Inside a toy robot's chest, a pin driven by the leg must swing the arm, yet a child must be able to turn the arm against it and leave it in a new position. The lever turns freely on a 7 mm shank of the shoulder hub, in a space 3 mm long between a step of the hub and a sprung clutch. The clutch is 14 mm across and presses with 10 N; its six radial teeth are 90 degree ridges 0.85 mm high with flattened tips, and it slips at about 80 mN m. The pin is 4 mm thick and parallel to the axis within 6 degrees; its centre is 27.4 mm from the axis at the nearest, 28.2 mm at the front end of the swing, 6 degrees from straight down, and 31.8 mm at the back end, 28 degrees from it. A ledge crosses about 35 mm from the axis. Pin and hub are acetal, the clutch is PA6. 200,000 a year, running dry.

The pin's distance changes by 4.4 mm during each swing, so a plain hole would jam. I use an open fork. Its slot is 4.5 mm wide, which also allows for the pin's tilt, and runs from 24.3 to 34 mm. The pin's edges travel from 25.4 to 33.8 mm, so it neither bottoms nor leaves, and the tips stay inside the ledge. Only 0.2 mm is left at the tips, but the pin touches the prongs at its widest, at most 31.8 mm out, and they are straight as far as 33.2 mm.

Slipping at 80 mN m limits the pin's force to 3 N. The prongs, about 2 mm wide and 3 mm thick, then see less than 10 MPa.

The hub end is a disc 15 mm across with a 7.25 mm bore. Nine V-grooves cross its face and make 18 notches, so the arm can be reset in steps of 20 degrees. They are 0.88 mm deep, just more than the teeth, so the two faces can close fully.

Acetal slides well without grease on the PA6 clutch. The pin and the hub are acetal too, and that pair wears faster and can squeak. With 3 N at most on the pin I accept it in a toy, but the first samples must be run dry to check wear and noise. The piece is flat and injection moulded in a two-part tool, with the notches formed directly by one side.

CAD program (build123d, mm):

```python
"""Arm lever. Free on the hub. Its fork takes the pin that the leg drives, and its notched face the clutch."""

import math
from build123d import *

DRAFT = 1.0
SLIGHT = 0.7
PLAY = 0.25
CRANK_PIN_D = 4
HUB_SHANK_D = 7
ARM_LEVER_T = 3
FORK = (24.3, 34)
CLUTCH_D = 14
CLUTCH_TEETH = 18
TOOTH_HIGH = 1.0


def tan(degrees):
    return math.tan(math.radians(degrees))


def outline(corners, inset=0.0, z=0.0):
    """A closed wire through corners (x, y) or (x, y, radius), drawn in by inset."""
    points = [Vector(c[0], c[1], z) for c in corners]
    way = math.copysign(1, sum(p.cross(q).Z for p, q in zip(points, points[1:] + points[:1])))
    turns = []
    for k, (corner, p) in enumerate(zip(corners, points)):
        a, b = (p - points[k - 1]).normalized(), (points[(k + 1) % len(points)] - p).normalized()
        p += Vector(0, 0, way).cross(a + b) * (inset / (1 + a.dot(b)))
        if len(corner) < 3:
            turns.append([p])
            continue
        r, half = max(corner[2] - inset * math.copysign(1, a.cross(b).Z * way), 0.15), math.acos(a.dot(b)) / 2
        turns.append([p - a * r * math.tan(half), p + (b - a).normalized() * (r / math.cos(half) - r), p + b * r * math.tan(half)])
    edges = []
    for turn, after in zip(turns, turns[1:] + turns[:1]):
        edges += [Edge.make_three_point_arc(*turn)] if len(turn) > 1 else []
        edges.append(Edge.make_line(turn[-1], after[0]))
    return Wire(edges)


def prism(corners, z0, z1, draft=DRAFT, inset=0.0, at=None):
    """An outline drawn from z0 to z1, narrowing by the draft. It has its true size at z0, or at the height at."""
    start = inset - abs((z0 if at is None else at) - z0) * tan(draft)
    return Solid.make_loft([outline(corners, start, z0), outline(corners, start + abs(z1 - z0) * tan(draft), z1)], ruled=True)


def post(centre, d, z0, z1, draft=SLIGHT):
    """A round post of diameter d at z0, narrowing toward z1."""
    plane = Plane((*centre, z0), x_dir=(0.6, 0.8, 0), z_dir=(0, 0, z1 - z0))
    if not draft:
        return Solid.make_cylinder(d / 2, abs(z1 - z0), plane)
    return Solid.make_cone(d / 2, d / 2 - abs(z1 - z0) * tan(draft), abs(z1 - z0), plane)


def one(shape):
    """The largest solid of a shape."""
    solids = shape.solids()
    return solids[0] if len(solids) == 1 else max(solids, key=lambda s: s.volume)


def ridge(length, high):
    """A V-shaped ridge of 90 degrees across the axis, standing on Z = 0."""
    return Solid.extrude(Face(Wire.make_polygon([(-length / 2, y, z) for y, z in ((-high - 0.2, -0.2), (high + 0.2, -0.2), (0.15, high - 0.15), (-0.15, high - 0.15))])), (length, 0, 0))


r, (near, far), slot = CLUTCH_D / 2 + 0.5, FORK, CRANK_PIN_D / 2 + PLAY
with BuildPart() as lever:
    add(prism([(-r, r, r - 0.1), (r, r, r - 0.1), (r, -4, 8), (slot + 2.2, -near + 3, 12), (slot + 2, -far, 0.8), (slot, -far, 0.8), (slot, -near, slot - 0.1),
               (-slot, -near, slot - 0.1), (-slot, -far, 0.8), (-slot - 2, -far, 0.8), (-slot - 2.2, -near + 3, 12), (-r, -4, 8)], 0, ARM_LEVER_T, 0.5))
    add(post((0, 0), HUB_SHANK_D + PLAY, -1, 4, 0), mode=Mode.SUBTRACT)
    for k in range(CLUTCH_TEETH // 2):
        add(ridge(CLUTCH_D + 1.8, TOOTH_HIGH + 0.03).rotate(Axis.Z, k * 360 / CLUTCH_TEETH), mode=Mode.SUBTRACT)

result = one(lever.part)
```
